The electronics, battery and motors of a mower sit in a plastic tub that needs a removable cover against spray from all sides. Positions count from the tub's centre and heights from its rim, which is about 302 × 468 mm outside, with cut corners. A foam cord 3.6 mm wide and 4.2 mm high lies on the rim and pushes back with perhaps 400 N. The chassis offers twelve supports: at 138 and 184 mm, 12 mm below the rim and screwed from below; at 161 and 95 mm, 6 mm below; and at 75 and 230 mm, 54 mm below. Inside, a screw end rises 16 mm above the rim at 51 mm left and 51 mm forward. Two small sensor boards must hang 172 mm fore and aft, under magnets whose faces are 22 mm above the rim. Two M16 panel sockets and an M12 vent have to pass through. 3,000 a year.

The cover must press evenly on a long soft seal, so stiffness and a fixed gap matter most. Glass-filled polypropylene is stiff, shrugs off water and moulds in one piece with its bosses.

Every screw point stands on the chassis: short bosses at the corners and sides, and legs 57 mm long at nose and tail. They set the seal's gap at 2.8 mm, a squeeze of one third, however hard the screws are driven. The seal lies in a groove, and an outer lip reaches 4 mm below the rim, so spray doesn't strike the foam directly.

The roof is 3 mm thick with ribs, and its top lies 18 mm above the rim, 4 mm under the magnets. A small dome gives the screw end its room. Four bosses hang the sensor boards 9 mm under the roof, two pairs of prongs guide a lead, and round holes take the sockets and the vent. The ribs run a good 1 mm into the cover's wall and end there along its slope: with square ends, 145 mm out at the sides and 167 mm toward nose and tail, all eight would break out through the bevelled edge and stand proud of it, measured level, by up to 1.8 mm at the sides and 3.7 mm at the cut corners.

The part in CadQuery (millimetres):

```python
"""Lid, as it sits in the mower: z = 0 is the ground and the tub's rim lies at z = 172. The nose points to -y, +x is the mower's left."""

import math
import cadquery as cq

SIDES = (1, -1)
CORNERS = [(sx, sy) for sy in (-1, 1) for sx in SIDES]
MAGNET_Y = 180
TUB_X = 152
TUB_Y = 235
TUB_CHAMFER = 291
TUB_TOP = 172
LID_WELL = (138, 184)
LID_WELL_Z = 160
LID_EAR = (161, 95)
LID_EAR_Z = 166
LID_LEG, LID_LEG_Z = (75, 230), 118  # legs that stand on bosses of the chassis, and whose screws hold the lid's ends down on the seal
SEAL_TOP_Z = 174.8
LID_FLANGE_Z = 177.8
LID_Z = 190
LID_T = 3
LID_SOCKETS = {"keypad": (95, 60), "charge": (40, -128)}
SOCKET_THREAD = 16
LID_CAP_D, LID_CAP_H = 20, 4  # room over the lead screw
VENT = (-60, 140)
GLAND_SEAT = 1
FORK_X, FORK_Y, FORK_H = -104, 60, 12  # forks under the roof hold the 4 mm lead from the tail's sensor board
HALL_Y = MAGNET_Y - 8
HALL_Z = 178
HALL_SCREW_X = 13
LEAD_R = 72
LEAD_ANGLE = -45


def tan(degrees):
    return math.tan(math.radians(degrees))


def polar(r, degrees):
    return r * math.cos(math.radians(degrees)), r * math.sin(math.radians(degrees))


def at_corners(x, y):
    return [(sx * x, sy * y) for sx, sy in CORNERS]


def pegs(points, d, tip, root, draft=0.6):
    """Bosses or core pins along z: d across at their tips, wider toward their roots."""
    h = abs(root - tip)
    peg = cq.Solid.makeCone(d / 2, d / 2 + h * tan(draft), h, cq.Vector(0, 0, tip), cq.Vector(0, 0, root - tip))
    return cq.Workplane("XY").pushPoints(points).eachpoint(lambda loc: peg.moved(loc))


def ribs(points, x, y, tip, root, draft=0.6):
    """Ribs centred on the points, x by y in plan at their tips."""
    more = abs(root - tip) * tan(draft)
    rib = (
        cq.Workplane("XY", origin=(0, 0, tip))
        .rect(x, y)
        .workplane(offset=root - tip)
        .rect(x + 2 * more, y + 2 * more)
        .loft(ruled=True)
        .val()
    )
    return cq.Workplane("XY").pushPoints(points).eachpoint(lambda loc: rib.moved(loc))


def forks(gap, root, tip):
    """Two pairs of prongs that grip a lead along y."""
    return ribs([(FORK_X + sx * (gap / 2 + 1), sy * FORK_Y) for sx, sy in CORNERS], 2, 8, tip, root)


def stack(outline, levels):
    """A drafted body through one outline, inset by so much at each height: levels are (z, inset)."""
    wires = [outline(inset).moved(cq.Location((0, 0, z))) for z, inset in levels]
    return cq.Workplane(obj=cq.Solid.makeLoft(wires, True))


def tub_outline(inset):
    x, y, slant = TUB_X - inset, TUB_Y - inset, TUB_CHAMFER - inset * math.sqrt(2)
    half = [(x, x - slant), (x, slant - x), (slant - y, y), (y - slant, y)]
    points = half + [(-a, -b) for a, b in half]
    tub = cq.Wire.makePolygon([cq.Vector(a, b, 0) for a, b in points], close=True)
    return tub.fillet2D(25 - inset, tub.Vertices())


LEAD_AT = polar(LEAD_R, LEAD_ANGLE)
LID_LEGS = at_corners(*LID_LEG)


def lid_room(wall=0):
    return stack(tub_outline, [(TUB_TOP - 5, 7 - wall), (LID_FLANGE_Z - 1, 7.3 - wall), (LID_Z - LID_T - 2 + wall, 10 - wall), (LID_Z - LID_T + wall, 13 - wall)])


HALL_SCREWS = at_corners(HALL_SCREW_X, HALL_Y)

roof, lip = LID_Z - LID_T, TUB_TOP - 4

ears = cq.Workplane("XY", origin=(0, 0, SEAL_TOP_Z))
for sx, sy in CORNERS:
    slope = 45 * sx * sy
    ears = (
        ears.moveTo(sx * (LID_WELL[0] - 11), sy * (LID_WELL[1] - 11))
        .slot2D(22 * math.sqrt(2) + 18, 18, slope)
        .moveTo(sx * (LID_EAR[0] - 5), sy * LID_EAR[1])
        .slot2D(10 + 12, 12)
        .moveTo(sx * (LID_LEG[0] - 4), sy * (LID_LEG[1] - 4))
        .slot2D(8 * math.sqrt(2) + 13, 13, slope)
    )
ears = ears.extrude(LID_FLANGE_Z - SEAL_TOP_Z)

lid = (
    stack(tub_outline, [(lip, -2.5), (SEAL_TOP_Z, -2.7), (LID_FLANGE_Z, -2.65)])
    .union(stack(tub_outline, [(LID_FLANGE_Z, 4.4), (LID_Z - 3.5, 7.4), (LID_Z, 12)]))
    .union(ears)
    .union(pegs(at_corners(*LID_WELL), 9, LID_WELL_Z, SEAL_TOP_Z))
    .union(pegs(at_corners(*LID_EAR), 9, LID_EAR_Z, SEAL_TOP_Z))
    .union(pegs(LID_LEGS, 9.5, LID_LEG_Z, SEAL_TOP_Z))
    .union(pegs([LEAD_AT], LID_CAP_D + 2 * LID_T, LID_Z + LID_CAP_H, roof, 3))
    .cut(lid_room())
    .cut(pegs([LEAD_AT], LID_CAP_D, roof + LID_CAP_H, roof - 1, 3))
)

# groove for the seal
groove = stack(tub_outline, [(lip - 1, 0), (SEAL_TOP_Z - 0.01, 0.3)]).cut(
    stack(tub_outline, [(lip - 1, 4.4), (SEAL_TOP_Z, 4.1)])
)
lid = lid.cut(groove)

# the ribs end within the sloping wall
cross_ribs = ribs([(0, -95), (0, 95)], 2 * (TUB_X - 7), 1.6, roof - 6, roof + 0.5)
long_ribs = ribs([(-116, 0), (116, 0)], 1.6, 2 * (TUB_CHAMFER - 124), roof - 5, roof + 0.5)
lid = (
    lid.union(lid_room(1).intersect(cross_ribs))
    .union(lid_room(1).intersect(long_ribs))
    .union(pegs(HALL_SCREWS, 6, HALL_Z, roof + 0.5))
    .union(forks(4, roof + 0.5, roof - FORK_H))
    .cut(pegs(HALL_SCREWS, 2.15, roof, HALL_Z - 1))
    .cut(pegs(at_corners(*LID_WELL), 3.15, SEAL_TOP_Z + 0.5, LID_WELL_Z - 1))
    .cut(pegs(at_corners(*LID_EAR), 4.5, LID_FLANGE_Z + 1, LID_EAR_Z - 1))
    .cut(pegs(LID_LEGS, 4.8, LID_FLANGE_Z + 1, LID_LEG_Z - 1, 0.55))
)

lid = (
    lid.copyWorkplane(cq.Workplane("XY", origin=(0, 0, LID_Z)))
    .pushPoints([VENT])
    .cboreHole(12.2, 16.4, GLAND_SEAT, LID_T + 1)
    .pushPoints(list(LID_SOCKETS.values()))
    .hole(SOCKET_THREAD + 0.2, LID_T + 1)
)

result = lid
```
